- Purpose: to tie a robot's upright camera mast to a crossbar behind it.
- Datum: the mast's flat rear face (y = 0) and the crossbar's top (z = 0).
- Mast: 15 mm wide, with an M3 hole at z = −11.
- Crossbar: from y = 92 to 107, with an M3 hole in its top at y = 99.5.
- A battery is lifted out underneath. Its live blades pass 34 mm below z = 0, and an insulating sleeve will cover the span between mast and bar.
- Load: 77 N, pushing the mast toward the bar.
- Indoor use; a single piece in the year.

The two screw faces stand at right angles, so a strip with one bend joins them directly. It is laser-cut from 1.5 mm 5052-H32, which bends without cracking at an inside radius of 1.5 mm.

The strip is 15 mm wide, like the mast, and lies on top of the crossbar. That leaves the height below free for the battery. It ends flush with the bar's far edge at y = 107. The leg turns down the mast's rear face and is 20 mm long, which leaves 7.5 mm below its screw.

The load is a push, so buckling decides the thickness. Taken as pinned over 99.5 mm, the strip buckles at π² × 70,000 × 4.2 / 99.5², about 290 N. That is nearly four times the 77 N. At 1 mm thick it would buckle at about 87 N, too close to the load.

The part in build123d (millimetres):

```python
"""Mast stay."""

from collections import namedtuple
from build123d import *

M3_CLEAR = 3.4
WALL = 1.5
DECK_Z = 69
BEARER_Y = 110
HOOP_H = 153
HOOP_BAR = 15
HOOP_TOP = DECK_Z + HOOP_H
HOOP_BAR_Y = BEARER_Y - 2 * WALL - HOOP_BAR / 2
STAY_W, STAY_LEG, STAY_SCREW_Z = 15, 20, 211
STAY_L = HOOP_BAR_Y + HOOP_BAR / 2
Z = Vector(0, 0, 1)
LOW = (Align.CENTER, Align.CENTER, Align.MIN)


def folded_section(plane, middle_line, t):
    """A sheet of thickness t, folded along its middle line with an inside radius of t."""
    points = [Vector(p) for p in middle_line]
    normals = [Z.cross(b - a).normalized() for a, b in zip(points, points[1:])]
    mitres = [(a + b) / (1 + a.dot(b)) * t / 2 for a, b in zip(normals[:1] + normals, normals + normals[-1:])]
    with BuildSketch(plane) as section:
        Polygon(*[p - m for p, m in zip(points, mitres)], *[p + m for p, m in zip(points, mitres)][::-1], align=None)
        for corner, mitre, before, after in zip(points[1:], mitres[1:], normals, normals[1:]):
            inward = mitre if before.cross(after).Z > 0 else -mitre
            fillet(section.vertices().sort_by_distance(corner + inward)[0], t)
            fillet(section.vertices().sort_by_distance(corner - inward)[0], 2 * t)
    return section.sketch


Bore = namedtuple("Bore", "at along d depth")


def in_base(spots, d=M3_CLEAR, depth=WALL):
    """Holes at (x, y) through an angle's first leg or a channel's back."""
    return [Bore((x, y, 0), (0, 0, 1), d, depth) for x, y in spots]


def in_leg(spots, d=M3_CLEAR, face=0, way=1, depth=WALL):
    """Holes at (x, z) through an angle's second leg or a channel's flange."""
    return [Bore((x, face, z), (0, way, 0), d, depth) for x, z in spots]


def drill(holes):
    for hole in holes:
        with Locations(Plane(hole.at, z_dir=hole.along)):
            Cylinder(hole.d / 2, hole.depth, align=LOW, mode=Mode.SUBTRACT)


STAY_FOLD = [(WALL / 2, WALL - STAY_LEG), (WALL / 2, WALL / 2), (STAY_L, WALL / 2)]

with BuildPart() as stay:
    extrude(folded_section(Plane.YZ, STAY_FOLD, WALL), STAY_W / 2, both=True)
    drill(in_base([(0, HOOP_BAR_Y)]) + in_leg([(0, STAY_SCREW_Z - HOOP_TOP)]))

result = stay.part
```
